- Body of a motor's optical encoder: it holds a turning code disc true to a fixed scanning board.
- Datum: the front face, toward the motor; z rearward.
- Two ball bearings, 12 × 21 × 5 mm, side by side from z = 1.5 to 11.5. Their 12 mm shaft passes out at the front and has a 22 mm hub from z = 13.
- Code disc: 42 mm across, z = 15.5 to 16.5.
- Board: 60 mm across, seated at z = 19 and parallel to the disc. M2.5 screws on a 53 mm circle at 30°, 150° and 270°; 2 mm dowels on the same circle at 60° and 240°.
- A cap with a 61.2 mm skirt slips over the rear.
- Flat spring, held at z = 0 by M3 screws at (0, ±15). Its frame is 50 mm square with a 42 mm window and flexes 0.2 mm.
- 3,000 rpm, drag 0.03 N m, warm dry air.
- 1,500 a year.

The scanning gap is only as true as the board's seat is square to the bearings. So I turn the body from 6061-T6 bar and cut bearing seat and board face in one chucking. A casting would need the same cuts.

The seat is 21.03 mm, which leaves a film for bonding the outer rings under light preload. A lip of 18 mm bore stops them at z = 1.5 and lets the shaft through. From z = 12 the body opens to 46 mm: 2 mm round the disc and 1 mm in front of its hub. With an outside of 60 mm, that leaves a 7 mm rim, and the board's screws and dowels stand in its middle.

In front, a 38 mm nose stands 2 mm proud. It fits inside the spring's window and carries its two screws, so the frame has 2 mm behind it to flex in. The M3 threads are 6.5 mm deep and end short of the disc's room. The dowel holes are reamed.

The model, in build123d:

```python
"""Encoder body."""

import math
from build123d import *

CHAMFER = 0.5  # lead-ins and broken edges
PITCH = {2.5: 0.45, 3: 0.5, 4: 0.7, 5: 0.8, 6: 1, 8: 1.25}
GLUE = 0.03
ENCODER_BEARING = (12, 21, 5, 14.9)
ENCODER_D, ENCODER_L, ENCODER_NOSE_D, ENCODER_NOSE_L = 60, 19, 38, 2
ENCODER_LIP_D, ENCODER_LIP, ENCODER_ROOM_D, ENCODER_FLOOR = 18, 1.5, 46, 12
ENCODER_SEAT_D = ENCODER_BEARING[1] + GLUE  # both rings are bonded under a light preload
ENCODER_SCREW_R, ENCODER_THREAD = 15, 6.5
BOARD_CIRCLE = 53
BOARD_THREAD = 7.5
BOARD_DOWEL_D = 2
BOARD_DOWEL_DEPTH = 4.5


def polar(radius, angle):
    return radius * math.cos(math.radians(angle)), radius * math.sin(math.radians(angle))


def circle_of(diameter, count, start=0):
    return [polar(diameter / 2, start + 360 * i / count) for i in range(count)]


def slope(length, angle):
    return length * math.tan(math.radians(angle))


ENCODER_SCREWS = circle_of(2 * ENCODER_SCREW_R, 2, 90)
BOARD_SCREWS = circle_of(BOARD_CIRCLE, 3, 30)
BOARD_DOWELS = circle_of(BOARD_CIRCLE, 2, 60)


def section(points, rounded=(), radius=0):
    """Half section of a round piece from (radius, z) points; the corners in rounded get the radius."""
    with BuildSketch(Plane.XZ) as half:
        with BuildLine():
            Polyline(*points, close=True)
        make_face()
        if rounded:
            fillet([v for v in half.vertices() if any(math.dist((v.X, v.Y), p) < 1e-6 for p in rounded)], radius)
    return half.sketch


def turned(points):
    with BuildPart() as body:
        revolve(section(points), Axis.Z)
    return body.part


def drill_depth(d, thread):
    return thread + 2 * PITCH[d]


def tapped_hole(d, thread):
    """A blind metric thread down from z = 0, with its core hole and the drill's point."""
    core, deep = (d - PITCH[d]) / 2, drill_depth(d, thread)
    return turned([(0, 0), (d / 2, 0), (d / 2, -thread), (core, -thread), (core, -deep), (0, -deep - slope(core, 20))])


def flat_hole(d, deep):
    return turned([(0, 0), (d / 2, 0), (d / 2, -deep), (0, -deep)])


ENCODER_OUTSIDE = [(ENCODER_NOSE_D / 2, 0), (ENCODER_NOSE_D / 2, ENCODER_NOSE_L), (ENCODER_D / 2 - CHAMFER, ENCODER_NOSE_L), (ENCODER_D / 2, ENCODER_NOSE_L + CHAMFER),
                   (ENCODER_D / 2, ENCODER_L - 0.3), (ENCODER_D / 2 - 0.3, ENCODER_L)]
ENCODER_INSIDE = [(ENCODER_ROOM_D / 2, ENCODER_L), (ENCODER_ROOM_D / 2, ENCODER_FLOOR), (ENCODER_SEAT_D / 2 + CHAMFER, ENCODER_FLOOR), (ENCODER_SEAT_D / 2, ENCODER_FLOOR - CHAMFER),
                  (ENCODER_SEAT_D / 2, ENCODER_LIP), (ENCODER_LIP_D / 2, ENCODER_LIP), (ENCODER_LIP_D / 2, 0)]

with BuildPart() as body:
    revolve(section(ENCODER_OUTSIDE + ENCODER_INSIDE), Axis.Z)
    with Locations(*[Pos(p) * Rot(180, 0, 0) for p in ENCODER_SCREWS]):
        add(tapped_hole(3, ENCODER_THREAD), mode=Mode.SUBTRACT)
    with Locations(*[(x, y, ENCODER_L) for x, y in BOARD_SCREWS]):
        add(tapped_hole(2.5, BOARD_THREAD), mode=Mode.SUBTRACT)
    with Locations(*[(x, y, ENCODER_L) for x, y in BOARD_DOWELS]):
        add(flat_hole(BOARD_DOWEL_D, BOARD_DOWEL_DEPTH), mode=Mode.SUBTRACT)

result = body.part
```
